The pilot connects a spray drone's battery at a panel plug on one rear leg. Design the part that holds this plug.

- The leg is a 20 mm aluminium tube without a hole at this place.
- The plug's body is 18 × 36 mm, its long side along the leg, and reaches 20 mm behind its flange. Its middle sits 25.5 mm from the leg's axis, and it is pushed in square to the plane through that axis and its own middle.
- Two 2.9 × 9.5 mm tapping screws hold the flange, 46 mm apart along the leg.
- Finished cable lugs are threaded through before the plug is fixed.
- Plugging takes up to about 100 N by hand, several times a day.
- It works outdoors in spray mist. One per drone, 3,000 a year.

With no hole in the leg, the holder must clamp. A slit collar, 20 mm long with 3 mm walls, closes with one M3 screw and nut. Beside it stands a frame, 20 mm deep like the plug's body, with 2.6 mm walls round a window of 18.4 × 36.4 mm. The lugs pass through that window.

A neck of 16 × 6 mm joins the two. A push of 100 N acts about 12.5 mm from it: 1,250 N mm over 96 mm³ is 13 MPa, which is little for glass-filled nylon. The same push tries to turn the collar with 100 × 25.5 = 2,550 N mm, and only the clamp's friction resists. That is the weak point, and must be tested.

The mould parts through the slit, and the window opens to both sides with draft. Screw bosses reach both faces, so the plug can face either way.

CAD program (FreeCAD, mm):

```python
"""Plug holder."""

import math
import FreeCAD as App
import Part
from FreeCAD import Vector

DRAFT = 0.7
LEAN = math.tan(math.radians(DRAFT))
M3_CLEAR = 3.4
LEG_D = 20
COLLAR_D, SLIT, EAR_X, EAR_R, EAR_SEAT = 26, 1.6, 16.6, 4.9, 4.5
HOLDER_LENGTH = 20
HOLDER_X = -25.5
HOLDER_DEPTH = 20
HOLDER_SCREW = 23
BATTERY_PLUG = (18, 36)
CORNERS = [(1, -1), (1, 1), (-1, 1), (-1, -1)]


def rounded(x0, z0, x1, z1, radii, y=0):
    """A rectangle across y with a radius of its own at each corner."""
    points = [Vector(x0, y, z0), Vector(x1, y, z0), Vector(x1, y, z1), Vector(x0, y, z1)]
    corners = []
    for before, here, after, r in zip([points[-1], *points], points, [*points[1:], points[0]], radii):
        a = (before - here).normalize()
        b = (after - here).normalize()
        corners.append([here + a * r, here + (a + b) * (r * (1 - math.sqrt(0.5))), here + b * r])
    edges = []
    for here, after, r in zip(corners, [*corners[1:], corners[0]], radii):
        if r:
            edges.append(Part.Arc(*here).toShape())
        edges.append(Part.makeLine(here[2], after[0]))
    return Part.Wire(edges)


def drafted(x0, z0, x1, z1, radii, length, draft=DRAFT):
    """A rounded rectangle drawn out from y = 0 to y = length with draft."""
    inset = abs(length) * math.tan(math.radians(draft))
    start = rounded(x0, z0, x1, z1, radii)
    end = rounded(x0 + inset, z0 + inset, x1 - inset, z1 - inset, [r - inset if r else 0 for r in radii], length)
    return Part.makeLoft([start, end], True, True)


def both_ways(x, width, height, radius, half, draft=DRAFT):
    """A rectangle on the parting plane, drawn out to both sides with draft."""
    size = (x - width / 2, -height / 2, x + width / 2, height / 2, [radius] * 4)
    return drafted(*size, half, draft).fuse(drafted(*size, -half, draft))


def clamp_ears(heights):
    """Lugs for the screws that draw a slit collar shut; the nuts sink into their -y ends."""
    ears = []
    for z in heights:
        size = (8, z - EAR_R, EAR_X + EAR_R, z + EAR_R, [0, EAR_R - 0.2, EAR_R - 0.2, 0])
        ears.append(drafted(*size, -(EAR_SEAT + 2.2), 1))
        ears.append(drafted(*size, EAR_SEAT, 1))
    return ears


def hexagon(x, y, z, flat):
    """A hexagon across y, with the radius to its flats."""
    r = flat / math.cos(math.radians(30))
    angles = [math.radians(30 + 60 * i) for i in range(6)]
    points = [Vector(x + r * math.cos(a), y, z + r * math.sin(a)) for a in angles]
    return Part.makePolygon(points + [points[0]])


def screw_way(x, z, seat):
    """A clearance hole along y, with a seat for the head at +y and a hexagon pocket for the nut at -y."""
    hole = Part.makeCylinder(M3_CLEAR / 2, 2 * seat, Vector(x, -seat, z), Vector(0, 1, 0))
    head = Part.makeCone(3.1, 3.2, 6, Vector(x, seat, z), Vector(0, 1, 0))
    nut = Part.makeLoft([hexagon(x, -seat, z, 2.8),
                         hexagon(x, -seat - 6, z, 2.8 + 6 * math.tan(math.radians(1)))], True, True)
    return [hole, head, nut]


def collar_bore(z0, z1, slit_to):
    """The seat for a leg from its mouth at z0 to z1, and the slit."""
    lead = math.copysign(0.7, z1 - z0)
    profile = Part.makePolygon([Vector(0, 0, z0), Vector(LEG_D / 2 + 0.7, 0, z0), Vector(LEG_D / 2, 0, z0 + lead),
                                Vector(LEG_D / 2, 0, z1), Vector(0, 0, z1), Vector(0, 0, z0)])
    bore = Part.Face(profile).revolve(Vector(0, 0, 0), Vector(0, 0, 1), 360)
    thin = SLIT / 2 - abs(slit_to - z0) * LEAN * 0.75
    profile = Part.makePolygon([Vector(0, -SLIT / 2, z0), Vector(0, SLIT / 2, z0), Vector(0, thin, slit_to),
                                Vector(0, -thin, slit_to), Vector(0, -SLIT / 2, z0)])
    slit = Part.Face(profile).extrude(Vector(EAR_X + EAR_R + 1, 0, 0))
    return [bore, slit]


def holder_bore():
    return collar_bore(-HOLDER_LENGTH / 2, HOLDER_LENGTH / 2, HOLDER_LENGTH / 2)


def screw_cones(r1, r2):
    return [Part.makeCone(r1, r2, HOLDER_DEPTH / 2, Vector(HOLDER_X, 0, z * HOLDER_SCREW), Vector(0, y, 0))
            for y, z in CORNERS]


def make_plug_holder():
    w, h = BATTERY_PLUG
    frame = both_ways(HOLDER_X, w + 5.6, h + 5.6, 4, HOLDER_DEPTH / 2)
    window = both_ways(HOLDER_X, w + 0.4, h + 0.4, 2, HOLDER_DEPTH / 2 + 1, -DRAFT)
    collar = Part.makeCylinder(COLLAR_D / 2, HOLDER_LENGTH, Vector(0, 0, -HOLDER_LENGTH / 2))
    bridge = both_ways(-12.5, 5, 16, 0, 3)
    holder = collar.multiFuse([*clamp_ears([0]), frame, bridge, *screw_cones(3.8, 3.65)]).removeSplitter()
    for tool in [*holder_bore(), window, *screw_way(EAR_X, 0, EAR_SEAT), *screw_cones(1.1, 1.22)]:
        holder = holder.cut(tool)
    return holder.removeSplitter()


result = make_plug_holder()
Part.show(result)
```
